Buoyancy for the port quarter of a 1000 m underwater vehicle, as much as the space holds. It also carries a thruster and a lamp-control housing.

Datum: inboard, front, lower corner; millimetres outboard, aft, up.

- Space: 330 outboard, 550 aft, 430 up. From 220 aft the frame's upper edge falls from 450 to 345 up at 550 aft.
- Thruster: axis 7 up, from (295, 284) aft and inboard, 40° off the keel. Duct 225 across; water flows both ways. Its saddle foot, 100 × 36, seats at height 123 with M8 screws at (269, 377) and (208, 326). Thrust 420 N.
- Housing: M8 screws from below at (129, 85) and (221, 85).
- Side plate: M6 screws at (aft, up) (68, 134), (68, 271), (68, 412), (223, 412), (327, 380), (427, 348), (524, 312), (524, 142). The plate's window leaves the block's side open up to 120 up, from the front to 428 aft, with a 150 mm radius at its upper rear corner.
- Cover: M6 screws from above at (100, 60) and (250, 150).
- Ten a year.

The block fills its space: 330 × 545 × 430 mm, with a sloping top that stays below the frame's edge. That is about 73 l before the thruster's tunnel. Foam rated for 1000 m is sawn and milled, since ten a year would not repay a mould, and then painted.

The tunnel is open below and follows the thruster's axis right through, so water passes both ways. Its 130 mm radius clears the duct by 17.5 mm at the sides. The crown is cut flat at 123 mm for the saddle, which leaves 3.5 mm over the duct. Blends of 30 mm radius end just outside the 100 mm foot.

Cut at 40°, the tunnel's outboard mouth reaches 445 mm aft, past the window's 428 mm, so the side plate covers a strip of it up to 25 mm wide at the upper rear corner. The duct's outline, carried along the axis to the plate, reaches only 417 mm aft and 119.5 mm up. It just clears the window's edge, corner radius included, so the plate covers none of it.

Foam holds no thread, so each screw gets a bonded insert: ten M6 and four M8. Thrust tips the saddle with 420 N × 116 mm = 49 N m. Over half its 36 mm foot, that pulls each M8 insert with 1.35 kN. A 20 × 36 mm socket spreads this to 0.6 MPa on the bond.

The model, in CadQuery:

```python
"""Rear foam port, drawn in the vehicle's axes: x to port, y aft, z up. The brief's datum corner lies at (130, 200, 655)."""

import math
import cadquery as cq

INSERT = {6: (14, 32), 8: (20, 36)}  # bonded foam inserts by thread, stainless like their screws: diameter, length
INNER = 460
PLATE_T = 20
TOP = 1105
COVER_Z = TOP - PLATE_T
DECK_REAR = 745
FOAM_REAR_Z = 655
REAR_FOAM_SCREWS = [(268, 1067), (268, 926), (268, 789), (423, 1067), (527, 1035), (627, 1003), (724, 967), (724, 797)]
COVER_FOAM_SCREWS = [(230, 260), (380, 350)]
SPINE_X = 115
SPINE_T = 15
SPINE_OUT = SPINE_X + SPINE_T
WELL_REAR = 200  # the well of the side thrusters
REAR_FOAM = [(WELL_REAR, FOAM_REAR_Z), (DECK_REAR, FOAM_REAR_Z), (DECK_REAR, 990), (447, COVER_Z), (WELL_REAR, COVER_Z)]
ARCH_R = 130
ARCH_BLEND = 30
THRUSTER_H = 116
THRUSTER_SADDLE_Z = 88
VECTOR = 40
REAR_THRUSTER = (425, 484, 662)
SADDLE_OFFSETS = {"Thruster": 40, "Pod": 46}
POD_X = 305
POD_SADDLE_Y = 285


def polar(r, degrees):
    return r * math.cos(math.radians(degrees)), r * math.sin(math.radians(degrees))


def seats(body, plane, points, m, direction=-1):
    """Sockets for bonded inserts."""
    diameter, length = INSERT[m]
    return body.copyWorkplane(cq.Workplane(plane)).pushPoints(points).circle(diameter / 2).cutBlind(direction * length)


def arch_tunnel():
    """The tunnel round a rear thruster, with a flat crown for its saddle."""
    blend_y = THRUSTER_H - ARCH_BLEND
    blend_x = math.sqrt((ARCH_R - ARCH_BLEND) ** 2 - blend_y**2)
    angle = math.degrees(math.atan2(blend_y, blend_x))
    return (
        cq.Workplane(cq.Plane(origin=REAR_THRUSTER, xDir=(along, across, 0), normal=(across, -along, 0)))
        .moveTo(ARCH_R, -ARCH_R)
        .lineTo(ARCH_R, 0)
        .threePointArc(polar(ARCH_R, angle / 2), polar(ARCH_R, angle))
        .tangentArcPoint((blend_x, THRUSTER_H), relative=False)
        .lineTo(-blend_x, THRUSTER_H)
        .tangentArcPoint(polar(ARCH_R, 180 - angle), relative=False)
        .threePointArc(polar(ARCH_R, 180 - angle / 2), (-ARCH_R, 0))
        .lineTo(-ARCH_R, -ARCH_R)
        .close()
        .extrude(600, both=True)
    )


along, across = polar(1, VECTOR)

foam = cq.Workplane("YZ").workplane(offset=SPINE_OUT).polyline(REAR_FOAM).close().extrude(INNER - SPINE_OUT)
foam = foam.cut(arch_tunnel())

# inserts in the inner side and under the cover
foam = seats(foam, cq.Plane.named("YZ", origin=(INNER, 0, 0)), REAR_FOAM_SCREWS, 6)
foam = seats(foam, cq.Plane.named("XY", origin=(0, 0, COVER_Z)), COVER_FOAM_SCREWS, 6)

# saddle inserts, upwards from the tunnel's crown and from the underside
x, y, z = REAR_THRUSTER
crown = cq.Plane(origin=(x, y, z + THRUSTER_H), xDir=(along, across, 0), normal=(0, 0, 1))
foot = SADDLE_OFFSETS["Thruster"]
foam = seats(foam, crown, [(foot, THRUSTER_SADDLE_Z), (-foot, THRUSTER_SADDLE_Z)], 8, direction=1)

underside = cq.Plane.named("XY", origin=(POD_X, POD_SADDLE_Y, FOAM_REAR_Z))
foot = SADDLE_OFFSETS["Pod"]
foam = seats(foam, underside, [(foot, 0), (-foot, 0)], 8, direction=1)

result = foam
```
